A white LED shines forward from a reflector in the nose of a toy aircraft, and a clear window must close the reflector's mouth against dust and knocks. The mouth is a round recess of 10.05 mm diameter and 1.2 mm depth, measured from the reflector's front rim, with a ledge that leaves 9.05 mm open for the light. The front propellers reach about 70 mm further forward than the lamps and meet a wall first, but a post or a branch that passes between them strikes the nose. Each aircraft has two such lamps, which makes 400,000 windows a year.

Knocks at the nose speak for polycarbonate, which is clear and hard to crack. A plain disc is enough, since the reflector already shapes the beam; the mould is polished for clear faces.

It is 9.9 mm across, which leaves 0.15 mm in the recess for glue, and 1.1 mm thick, so its face lies 0.1 mm behind the rim. The front edge has a 0.2 mm chamfer.

One side of the rim has a flat, 0.45 mm deep. The gate sits there, and what remains of it after trimming cannot touch the round recess or hold the lens off its seat. The flat lies 4.5 mm from the centre, so it uncovers the opening by about 0.03 mm, a slit that the glue has to fill.

The part in build123d (millimetres):

```python
"""Lamp lens."""

import math
from build123d import *

DRAFT = 1.0
LENS_D = 9.9
LENS_SEAT = 1.2
LENS_FLAT = 0.45  # in the rim of the lens, where its gate touches nothing


def disc(d, *places):
    with BuildSketch() as sketch:
        with Locations(*[tuple(p[:2]) for p in places or [(0, 0)]]):
            Circle(d / 2)
    return sketch.sketch


def oblong(width, length, *places, radius=0.0, angle=0.0):
    with BuildSketch() as sketch:
        with Locations(*[tuple(p[:2]) for p in places or [(0, 0)]]):
            if radius * 2 >= min(width, length):
                SlotOverall(max(width, length), min(width, length), rotation=angle + 90 * (length > width))
            elif radius:
                RectangleRounded(width, length, radius, rotation=angle)
            else:
                Rectangle(width, length, rotation=angle)
    return sketch.sketch


def draw(sketch, start, end, draft=0.0, mode=Mode.ADD, on=Plane.XY):
    """Extrudes a sketch between two levels along a plane's normal; it narrows toward the end by its draft."""
    way, height = math.copysign(1, end - start), abs(end - start)
    with BuildPart() as feature:
        for face in sketch.faces():
            rim = face.edges()
            if draft and len(rim) == 1:  # a round boss or hole is a true cone
                with Locations(Plane(on.offset(start).from_local_coords(rim[0].arc_center), z_dir=on.z_dir * way)):
                    Cone(rim[0].radius, rim[0].radius - height * math.tan(math.radians(draft)), height, align=(Align.CENTER, Align.CENTER, Align.MIN))
            else:
                extrude(on.offset(start) * (face if face.normal_at().Z * way > 0 else -face), amount=height, taper=draft)
    return add(feature.part, mode=mode)


def cut(sketch, start, end, draft=0.0, on=Plane.XY):
    return draw(sketch, start, end, draft, Mode.SUBTRACT, on)


with BuildPart() as lens:
    draw(disc(LENS_D), -LENS_SEAT, -0.1, DRAFT)
    chamfer(lens.edges().group_by(Axis.Z)[-1], 0.2)
    cut(oblong(2 * LENS_FLAT, LENS_D, (LENS_D / 2, 0)), 0, -LENS_SEAT)

result = lens.part
```
